A photographer opens and shuts a camera's quick release with this hand lever, through 105 degrees. It turns on a 4.95 mm post. Heights count from the floor round the post: a wave washer fills the first 0.8 mm, the post ends at 5 mm, and an M3 screw with an 8 mm head, 2 mm high, holds the lever on. The camera plate's underside is at 7.3 mm.

The plate's dovetail flank faces the post. When locked it is 13.1 mm away at 7.3 mm height, and comes 30 degrees from vertical toward the post on its way down. The lever has to push the plate forward and down against rubber with 80 N, stay shut under vibration, and when open draw back far enough for the plate to slide back 2.1 mm and lift straight up past it. The dovetail's foot is at 1.6 mm height. A 3 mm dowel fixed in the lever, 6.8 mm from the pivot, reaches 2.3 mm below it and runs in a stop track. Used outdoors; 1,000 a year.

A round cam set 4.2 mm off the pivot does the pushing. Shut, its centre stands 8 degrees past dead centre. The 80 N then acts 0.58 mm to the closing side and holds the dowel on its stop. Open, the cam has drawn back 4.7 mm. The plate needs 4.2 mm: it slides back 2.1 mm, and its dovetail's foot stands another 2.1 mm nearer the post than the flank does at the cone's upper end, 5.3 mm high. That leaves 0.4 mm.

The nose is a cone at 30 degrees with a radius of 7.8 mm at its upper end. It lies along the dovetail's flank and presses the plate down as well as forward.

The lever is 6.2 mm thick, which fills the height under the plate and leaves 0.3 mm. A counterbore of 8.4 x 2 mm sinks the screw's head flush. The handle reaches 31 mm from the pivot.

It is milled from 6061 flat bar, with a dovetail cutter for the cone, and anodised black against wear and weather. The dowel's hole is 0.03 mm under size for a press fit.

The part in CadQuery (millimetres):

```python
"""Lever. The nose of its cam is a cone that matches the plate's dovetail, and draws the plate forward and down.

The pivot is at x = y = 0, the plate lies toward -y, and the floor round the post is at z = 63.7."""

import math
import cadquery as cq

SEAT_Z = 71
WEDGE_Y = 13.9
WEDGE_SLOPE = 30
PIVOT_Y, PIVOT_D, PIVOT_HEAD_D, PIVOT_HEAD_H = 27, 5, 8, 2
LEVER_Z = 64.5
LEVER_TOP = 70.7
LEVER_L = 31
CAM_THROW, CAM_OVER, CAM_NOSE_Z = 4.2, 8, 69  # shut, the cam stands so many degrees past dead centre, and the plate's thrust holds its pin on the stop
CAM_AT = (-CAM_THROW * math.sin(math.radians(CAM_OVER)), -CAM_THROW * math.cos(math.radians(CAM_OVER)))
CAM_R = PIVOT_Y + CAM_AT[1] - WEDGE_Y - (SEAT_Z - CAM_NOSE_Z) * math.tan(math.radians(WEDGE_SLOPE))
LEVER_PIN_D = 3
LEVER_PIN_R = 6.8
LEVER_PIN_ANGLE = 270 - CAM_OVER
DOWEL_GRIP = 0.03


def tan(degrees):
    return math.tan(math.radians(degrees))


def polar(r, angle):
    return r * math.cos(math.radians(angle)), r * math.sin(math.radians(angle))


NOSE_ANGLES, HANDLE_YS = (155, 290), (4.7, 9)


def on_cam(r, angle):
    x, y = polar(r, angle)
    return CAM_AT[0] + x, CAM_AT[1] + y


def lever_blank():
    """Cam and handle about the pivot."""
    left, right, (front, back) = on_cam(CAM_R, NOSE_ANGLES[0]), on_cam(CAM_R, 0), HANDLE_YS
    corners = [
        (right[0], front, 2.5),
        (LEVER_L, front, 1.5),
        (LEVER_L, back, 1.5),
        (left[0] + (back - left[1]) / tan(NOSE_ANGLES[0] - 90), back, 4),
    ]
    outline = (
        cq.Workplane("XY", origin=(0, 0, LEVER_Z))
        .moveTo(*left)
        .threePointArc(on_cam(CAM_R, (NOSE_ANGLES[0] + 360) / 2), right)
    )
    for u, v, _ in corners:
        outline = outline.lineTo(u, v)
    blank = outline.close().extrude(LEVER_TOP - LEVER_Z)
    for u, v, radius in corners:
        middle = (u, v, (LEVER_Z + LEVER_TOP) / 2)
        blank = blank.edges(cq.selectors.NearestToPointSelector(middle)).fillet(radius)
    return blank


def nose_r(z):
    return CAM_R + (z - CAM_NOSE_Z) * tan(WEDGE_SLOPE)


def nose_corners(r, run):
    """Where the cone begins and ends at a radius, each with a point so far out along its tangent."""
    corners = []
    for angle, turn in zip(NOSE_ANGLES, (-90, 90)):
        x, y = on_cam(r, angle)
        dx, dy = polar(run, angle + turn)
        corners.append(((x, y), (x + dx, y + dy)))
    return corners


def nose_outline(z):
    (left, far_left), (right, far_right) = nose_corners(nose_r(z), 2 * LEVER_L)
    return (
        cq.Workplane("XY", origin=(0, 0, z))
        .moveTo(*right)
        .threePointArc(on_cam(nose_r(z), sum(NOSE_ANGLES) / 2), left)
        .lineTo(*far_left)
        .lineTo(*far_right)
        .close()
        .val()
    )


LEVER_PIN_AT = polar(LEVER_PIN_R, LEVER_PIN_ANGLE)

nose = cq.Solid.makeLoft([nose_outline(z) for z in (LEVER_Z, LEVER_TOP)], True)

result = (
    lever_blank()
    .intersect(cq.Workplane(obj=nose))
    .faces(">Z")
    .workplane(origin=(0, 0, LEVER_TOP))
    .pushPoints([(0, 0)])
    .cboreHole(PIVOT_D, PIVOT_HEAD_D + 0.4, PIVOT_HEAD_H)
    .pushPoints([LEVER_PIN_AT])
    .hole(LEVER_PIN_D - DOWEL_GRIP)
)
```
